- Closes the front and underside of a conveyor's belt sprockets (tip radius 31). Water and crumbs must fall through, and it comes off downward for washing.
- Datum: sprocket shaft axis; x toward the tail, z up, y from the belt's middle.
- The belt leaves toward +x under a cross bar (x 71 to 81, underside z -25). The opening there may be 8 mm high at most.
- Side plates: inner faces at y ±380, each with M6 tapped holes at x -32 and 48, z -50.
- Above: guides' undersides at z 31; a hood's lip hangs at x -66.5, down to z 14.5.
- Six belt shoes hook over the rear edge at x 81, each with an M5 bolt 11 below it, at y ±64, ±192 and ±320.
- ISO 13857: slots up to 4 mm wide need 2 mm to the teeth; up to 8 mm, 20 mm.
- Daily 80 °C wash; 30 a year.

The guard has to stop fingers but let a hose through, and leave from below. I make it from one piece of 1.5 mm stainless 304, laser-cut and folded, which needs no tooling.

The floor's top lies at z -32.4, 7.4 mm under the cross bar, and its underside, where a finger stops, 2.9 mm from the teeth. That allows 4 mm slots, so I cut 21 of them, 100 mm long. The belt's opening starts 40 mm from the teeth, twice what the standard asks as long as it is no higher than 8 mm.

The front wall rises to z 29.5, just under the guides, and stands 1.5 mm behind the hood's lip, so the two overlap by 15 mm. The rear edge is folded down 20 mm, which gives the shoes a face to bolt to and stiffens the 752 mm span.

A tab at each end is folded down too. Its two 6.6 mm holes, 17.6 mm below the floor's top, meet the tapped holes, and the bolts can be reached from below.

The holes' size and height keep the belt's opening within its limit. With 7 mm holes, 17 mm below the floor's top, the guard could hang 0.5 mm low on its M6 bolts and the opening reach 8.5 mm, and for that the standard asks 80 mm to the teeth. As I place them, the opening stays between 7.1 and 7.7 mm, and the floor's underside at least 2.6 mm from the teeth.

The tabs are folded to 759 mm over their outsides. At 760 mm, as much as the side plates leave, the guard could jam on its way in or out; the bolts draw the tabs out to the plates.

The model, in FreeCAD:

```python
"""Sprocket guard. Front wall and floor, whose rear edge is folded down under the cross bar and carries a row of shoes. Four bolts from inside
hold it to the side plates, so it drops out for washing. The origin is on the floor's top, 32.4 below the shaft axis and 8 toward the tail from it."""

import math

import FreeCAD as App
import Part
from FreeCAD import Vector

PLATE = 5
SHEET = 1.5
THREAD = {4: (7, 2.8, 3.2, 4.5, 0.7), 5: (8, 3.5, 4.7, 5.5, 0.8), 6: (10, 4, 5.2, 6.6, 1), 8: (13, 5.3, 6.8, 9, 1.25), 10: (16, 6.4, 8.4, 11, 1.5), 14: (21, 8.8, 12.8, 15, 2)}
CLEAR = {d: row[3] for d, row in THREAD.items()}
SIDE_Y = 385
INNER_Y = SIDE_Y - PLATE
SPACE = 64
SPACES = [k * SPACE for k in range(-5, 6)]
ODD_SPACES = SPACES[::2]
LOWER_GUIDE_Z = 1008
DRIVE = (205, 977)
NIP_L = 146
NIP_H = 66
NIP_END_GAP = 4
NIP_LIP = 20
NIP_SLOT = (100, 4)
NIP_LIFT = 0.6  # keeps the belt's opening under 8 when the guard hangs low on its bolts
NIP_FLOOR = DRIVE[1] - NIP_H / 2 + NIP_LIFT
NIP_TAB, NIP_BOLT_PITCH, NIP_BOLT_RISE, NIP_HOLE = (104, 28), 80, 17 + NIP_LIFT, CLEAR[6]
NIP_PLAY = 0.5  # from each tab to its side plate, until the bolts draw it out
BELT_SHOE_BOLT = 11
X, Y, Z = Vector(1, 0, 0), Vector(0, 1, 0), Vector(0, 0, 1)


def folded_angle(width, height):
    """Section of sheet folded square, with its heel at the origin."""
    t = SHEET
    bend = 2 * t  # outside radius, and both arcs' centre from the heel
    outer = bend - bend * math.sqrt(0.5)
    inner = bend - t * math.sqrt(0.5)
    edges = [
        Part.LineSegment(Vector(width, 0, 0), Vector(bend, 0, 0)),
        Part.Arc(Vector(bend, 0, 0), Vector(outer, 0, outer), Vector(0, 0, bend)),
        Part.LineSegment(Vector(0, 0, bend), Vector(0, 0, height)),
        Part.LineSegment(Vector(0, 0, height), Vector(t, 0, height)),
        Part.LineSegment(Vector(t, 0, height), Vector(t, 0, bend)),
        Part.Arc(Vector(t, 0, bend), Vector(inner, 0, inner), Vector(bend, 0, t)),
        Part.LineSegment(Vector(bend, 0, t), Vector(width, 0, t)),
        Part.LineSegment(Vector(width, 0, t), Vector(width, 0, 0)),
    ]
    return Part.Face(Part.Wire([e.toShape() for e in edges]))


def tabbed_strip(half):
    """Sheet on z = 0 with a tab folded up at each end, for two bolts."""
    section = folded_angle(half, NIP_TAB[1]).translated(Vector(-half, -NIP_TAB[0] / 2, 0))
    end = section.extrude(Vector(0, NIP_TAB[0], 0))
    strip = end.rotated(Vector(), Z, 90).fuse(end.rotated(Vector(), Z, -90)).removeSplitter()
    holes = [
        Part.makeCylinder(NIP_HOLE / 2, 2 * half + 2, Vector(x, -half - 1, NIP_BOLT_RISE), Y)
        for x in (-NIP_BOLT_PITCH / 2, NIP_BOLT_PITCH / 2)
    ]
    return strip.cut(holes)


def wash_slots():
    """Too narrow for a finger; the hose reaches in, and crumbs and water fall out."""
    length, width = NIP_SLOT
    r = width / 2
    x = length / 2 - r
    edges = [
        Part.LineSegment(Vector(-x, -r, 0), Vector(x, -r, 0)),
        Part.Arc(Vector(x, -r, 0), Vector(x + r, 0, 0), Vector(x, r, 0)),
        Part.LineSegment(Vector(x, r, 0), Vector(-x, r, 0)),
        Part.Arc(Vector(-x, r, 0), Vector(-x - r, 0, 0), Vector(-x, -r, 0)),
    ]
    slot = Part.Face(Part.Wire([e.toShape() for e in edges]))
    count = 2 * len(SPACES) - 1
    return [slot.translated(Vector(0, (k - (count - 1) / 2) * SPACE / 2, 0)) for k in range(count)]


half_length = INNER_Y - NIP_END_GAP
along = Vector(0, 2 * half_length, 0)

front = folded_angle(NIP_L / 2, LOWER_GUIDE_Z - NIP_FLOOR)
front = front.translated(Vector(-NIP_L / 2, -half_length, -SHEET)).extrude(along)
rear = folded_angle(NIP_L / 2, NIP_LIP).rotated(Vector(), Y, 180)
rear = rear.translated(Vector(NIP_L / 2, -half_length, 0)).extrude(along)
strip = tabbed_strip(INNER_Y - NIP_PLAY).rotated(Vector(), X, 180)

part = front.fuse(rear).removeSplitter()
part = part.fuse(strip).removeSplitter()
part = part.cut([slot.extrude(Vector(0, 0, -SHEET)) for slot in wash_slots()])
part = part.cut([
    Part.makeCylinder(CLEAR[5] / 2, SHEET, Vector(NIP_L / 2 - SHEET, y, -BELT_SHOE_BOLT), X)
    for y in ODD_SPACES
])

result = part.removeSplitter()
Part.show(result)
```
